We need the fixed seat of a spray gun's air valve, dry air at 5 bar, 30,000 a year. A hollow stem slides through it and carries a poppet that closes from behind.

Datum: the shoulder in the gun's body, distances rearward.
- Body: 10.5 mm bore ahead of the shoulder, open to the outside 13 mm ahead of it; 12 mm bore behind it, but only 11.85 mm over the first 0.5 mm; the shoulder's inner edge has a 90° chamfer, 11.2 mm at the datum.
- A 5 mm outlet passage meets the 12 mm bore from above, centred at 3.5 mm.
- A retaining sleeve ends at 12.2 mm.
- Stem: 4.95 mm, travel 5 mm. Behind the poppet it leaves through a sealed guide, again at 4.95 mm. The poppet's 90° cone is 7.8 mm across at 12 mm when shut, pressed by a 15 N spring plus air.

Air must reach the outlet only when the poppet lifts, and must not escape forward along stem or body. Stem drag must stay well under the spring force. The jets downstream total 2.5 mm².

A slightly yielding seat shuts tight under a light spring, so I turn it from black acetal rod. Inside the body only dry air touches it. The last 2 mm of the nose stand out in the open, where paint and thinner can splash; acetal withstands both.

The 7.8 mm countersink matches the poppet's cone. Spring and air press with about 27 N on 9 mm², or 3 MPa, which acetal carries. Ahead of the countersink a 7 mm bore leaves 19 mm² round the stem. A 4 mm hole drilled right across lets air into a 9.6 mm waist, which lines up with the outlet whichever way the seat is turned.

An O-ring on each side of the waist, in 2 mm grooves, seals against the body with 20% squeeze. The long nose, 15 mm ahead of the shoulder, guides the stem in a 5 mm reamed bore and holds its O-ring in a 6.7 mm groove. There a 1 mm cord is squeezed only 12%, to keep drag low. The thinnest wall is 1.3 mm. The seat rests on the chamfer and ends at 12 mm, so the sleeve traps it with 0.2 mm of play. The land ahead of the waist is turned to 11.7 mm, because the body's bore is still 11.85 mm round its front end: at 11.9 mm, like the lands behind the waist, it would be 0.05 mm too big to slide home on the chamfer.

The model, in FreeCAD:

```python
"""Valve seat."""

import FreeCAD as App
import Part
from FreeCAD import Vector
from math import radians, tan

POINT = 118  # twist drill
LEAD = 3  # holes begin this far above their face


def land(d, to, first=0.2, last=0.2): return d, d, to, (first, last)


def cone(d0, d1, to): return d0, d1, to, (0, 0)


def drilled(d, depth): return d, depth, POINT


def sunk(d, point=90): return d, 0, point


def reamed(d, depth): return d, depth, 180


def tip(d, point=POINT): return d / 2 / tan(radians(point / 2))


SHOULDER_X = 66
RISER_X = 69.5
SEAT_X = 78
O_SMALL = (8, 1.5)
O_SEAT = (9.5, 1.5)
GROOVE, THIN_GROOVE = 2, 1.4  # widths for 1.5 and 1 mm cords
NOSE_BORE, VALVE_BORE = 10.5, 12
STEM_BORE = 5
STEM_GROOVE = 6.7
SEAT_RINGS, SEAT_LENGTH, SEAT_PORT = (-5, 9), SEAT_X - SHOULDER_X, 4  # middles of its outer grooves
SEAT = dict(start=-15,
            lands=[land(NOSE_BORE - 0.1, SEAT_RINGS[0] - GROOVE / 2, 0.6), land(O_SMALL[0] + 0.1, SEAT_RINGS[0] + GROOVE / 2), land(NOSE_BORE - 0.1, -0.4),
                   cone(NOSE_BORE - 0.1, VALVE_BORE - 0.3, 0.25), land(VALVE_BORE - 0.3, 1),  # clears the 11.85 mm end of the body's bore
                   land(9.6, 6), land(VALVE_BORE - 0.1, SEAT_RINGS[1] - GROOVE / 2),
                   land(O_SEAT[0] + 0.1, SEAT_RINGS[1] + GROOVE / 2), land(VALVE_BORE - 0.1, SEAT_LENGTH)],
            top=[sunk(7.8), drilled(7, SEAT_LENGTH - 1.3)], bottom=[sunk(5.6), drilled(4.8, 19), reamed(STEM_BORE, 18)], recess=(STEM_GROOVE, -12))


def outline(start, lands):
    """(diameter, z) along a turned piece, with its edges broken."""
    points, z = [], start
    ends = [0, *(d for d0, d1, _, _ in lands for d in (d0, d1)), 0]
    for k, (d0, d1, to, edges) in enumerate(lands):
        first = max(min(edges[0], (d0 - ends[2 * k]) / 2), 0)
        last = max(min(edges[1], (d1 - ends[2 * k + 3]) / 2), 0)
        points += [(d0 - 2 * first, z), (d0, z + first), (d1, to - last), (d1 - 2 * last, to)]
        z = to
    return list(dict.fromkeys((round(d, 4), round(z, 4)) for d, z in points))


def revolved(points):
    """A solid of revolution about z through (diameter, z)."""
    profile = dict.fromkeys([(0, points[0][1]), *((d / 2, z) for d, z in points), (0, points[-1][1])])
    corners = [Vector(x, 0, z) for x, z in profile]
    face = Part.Face(Part.makePolygon(corners + corners[:1]))
    return face.revolve(Vector(0, 0, 0), Vector(0, 0, 1), 360)


def hole(steps):
    """What the tools of a stepped hole take out, down from a face."""
    return [revolved([(d, LEAD), (d, -depth), (0, -depth - round(tip(d, point), 6))]) for d, depth, point in steps]


def turned(start, lands, top, bottom, recess):
    piece = revolved(outline(start, lands))
    end = lands[-1][2]
    for cut in hole(top):
        piece = piece.cut(cut.translated(Vector(0, 0, end)))
    for cut in hole(bottom):
        piece = piece.cut(cut.rotated(Vector(0, 0, 0), Vector(1, 0, 0), 180).translated(Vector(0, 0, start)))
    d, z = recess
    return piece.cut(Part.makeCylinder(d / 2, THIN_GROOVE, Vector(0, 0, z - THIN_GROOVE / 2)))


solid = turned(**SEAT)
d = SEAT_PORT
z = RISER_X - SHOULDER_X

port = Part.makeCylinder(d / 2, 2 * VALVE_BORE, Vector(-VALVE_BORE, 0, z), Vector(1, 0, 0))
result = solid.cut(port).removeSplitter()
Part.show(result)
```
